An insulating pull rod moves each vacuum contact of a 40.5 kV breaker. It has a glass-fibre core of Ø18 inside an epoxy body, Ø42 at the foot. Your part is the fitting at its lower, earthed end.

Heights count from the body's lower face. The live fitting at the top begins at 360 mm, and at least 270 mm of insulation must remain between the two. From below comes an M16 rod end with a lock nut. It enters the fitting by about 27 mm and is screwed in or out to set the contact's travel, so allow 10 mm more. The nut must be tightened without twisting the fibre core.

At each opening the rod is jerked down with an estimated 13 kN, still to be tested. Indoors, 1200 a year.

The pull should go straight from thread to fibre, so that the resin only insulates. The fitting is turned from C45 bar, zinc plated and crimped on the core.

Its upper bore is Ø18 × 45 mm, which spreads the jerk over π × 18 × 45 = 2545 mm², or 5.1 MPa. Round that bore the Ø28 body is at its weakest, with 361 mm² and 36 MPa.

From below, an M16 thread 40 mm deep takes the rod end's 27 mm and the range of setting. A web of 8 mm stays between the two holes.

The fitting reaches 85 mm into the resin, which leaves 275 mm to the live end. Its upper rim is rounded to R4, since a sharp edge would concentrate the field there. The outside is left plain, without a knurl, since the crimp carries the pull and not the resin.

A neck stands 14 mm out below, with two flats 24 mm apart. A spanner on them takes the nut's torque, so the core isn't twisted.

The model, in build123d:

```python
"""Rod socket. A spanner holds its neck while the rod end's nut is tightened."""

from math import copysign
from build123d import *

rod_flats = 24
flats_l = 12
rod_insert_d = 28
socket_depth = 85
rod_core_d = 18
rod_crimp = 45
ferrule_round = 4
socket_thread = 40
socket_neck = 14
PITCH = {3: 0.5, 4: 0.7, 5: 0.8, 6: 1, 8: 1.25, 10: 1.5, 12: 1.75, 16: 2}
X, Y, Z = Vector(1, 0, 0), Vector(0, 1, 0), Vector(0, 0, 1)


def across(axis, at):
    return {"X": Plane.YZ.offset(at), "Y": Plane.XZ.offset(-at), "Z": Plane.XY.offset(at)}[axis]


def pad(sketch, axis, start, end, mode=Mode.ADD, draft=0):
    way = {"X": X, "Y": Y, "Z": Z}[axis] * (1 if end > start else -1)
    faces = [face if face.normal_at().dot(way) > 0 else -face for face in (across(axis, start) * sketch).faces()]
    extrude(faces, amount=abs(end - start), dir=way, taper=draft, mode=mode)


def cut(sketch, axis, start=-2000, end=2000, draft=0):
    pad(sketch, axis, start, end, Mode.SUBTRACT, draft)


def tapped(d, axis, mouth, depth, *spots):
    """Blind threads; the core hole runs three pitches further. A negative depth goes against the axis."""
    cut(discs(d, *spots), axis, mouth, mouth + depth)
    cut(discs(round(d - PITCH[d] + 0.01, 1), *spots), axis, mouth, mouth + depth + copysign(3 * PITCH[d], depth))


def turn(*corners, mode=Mode.ADD):
    """Revolves an outline of (radius, z) corners about Z."""
    revolve(Plane.XZ * outline(*corners), Axis.Z, mode=mode)


def discs(d, *spots):
    with BuildSketch(mode=Mode.PRIVATE) as sketch:
        with Locations(*(spots or [(0, 0)])):
            Circle(d / 2)
    return sketch.sketch


def boxes(size, r, *spots):
    with BuildSketch(mode=Mode.PRIVATE) as sketch:
        with Locations(*(spots or [(0, 0)])):
            RectangleRounded(*size, r) if r else Rectangle(*size)
    return sketch.sketch


def outline(*corners):
    """A polygon; a third number rounds that corner."""
    face = Face(Wire.make_polygon([c[:2] for c in corners]))
    for u, v, r in (c for c in corners if len(c) == 3):
        face = face.fillet_2d(r, [face.vertices().sort_by_distance((u, v, 0))[0]])
    return Sketch([face if face.normal_at().Z > 0 else -face])


def spanner_flats(across_flats, z):
    cut(boxes((2 * across_flats, across_flats), 0, (0, -across_flats), (0, across_flats)), "Z", z, z + flats_l)


with BuildPart() as part:
    turn((0, -socket_neck), (rod_insert_d / 2, -socket_neck), (rod_insert_d / 2, socket_depth, ferrule_round), (0, socket_depth))
    cut(discs(rod_core_d), "Z", socket_depth - rod_crimp, socket_depth)
    tapped(16, "Z", -socket_neck, socket_thread)
    spanner_flats(rod_flats, -socket_neck)

result = part.part
```
